Three of these stand between the magnet body and the fixed plate of a small spring-applied brake, so 90,000 a year. They set the brake's air gap and guide its moving armature.

From the magnet body's face outward come the gap, 0.12 when new, the armature, 3.8 thick, and the friction disc, 3.0 thick; then the fixed plate, clamped against your piece by an M2.5 screw through it. The screws are on a radius of 22.8. The disc turns at radius 20.2, and the plate ends at 25.4. Notches in the armature will be cut 0.1 wider than your piece and slide along it.

The armature passes half of the brake's 1.8 N m through the three of them. Discs and armatures vary by more than the gap allows. There is no adjustment in the finished brake.

The piece is a plain tube, 6.92 mm long: 3.0 + 3.8 + 0.12. Since the stack varies by more than the gap allows, the spacers are sorted by length and picked to suit each disc and armature. That replaces an adjuster.

Cold heading with a pierced bore suits 90,000 a year, in C10C. The outside is then ground, because the armature slides on it, and so are the ends, because they set the gap. Zinc protects it.

The outside is 4.5 mm, which leaves 0.35 mm both to the turning disc and to the plate's edge. A bore of 2.7 mm passes the M2.5 screw and leaves a 0.9 mm wall, with 10.2 mm² to take the clamp. The guiding load is small: 0.9 N m at 22.8 mm is 39 N, even if one piece takes it all.

The model, in CadQuery:

```python
"""Brake spacer."""

import cadquery as cq

YOKE_L = 21.5
YOKE_END_AT = 87.5
YOKE_AT = YOKE_END_AT - YOKE_L
BRAKE_GAP = 0.12  # spacers are picked by length to suit disc and armature
ARMATURE_T = 3.8
DISC_T = 3
ARMATURE_AT = YOKE_AT - BRAKE_GAP - ARMATURE_T
DISC_AT = ARMATURE_AT - DISC_T
SPACER_D, SPACER_BORE = 4.5, 2.7
SPACER_L = YOKE_AT - DISC_AT

spacer = (
    cq.Workplane("XY")
    .circle(SPACER_D / 2)
    .circle(SPACER_BORE / 2)
    .extrude(SPACER_L)
)

result = spacer
```
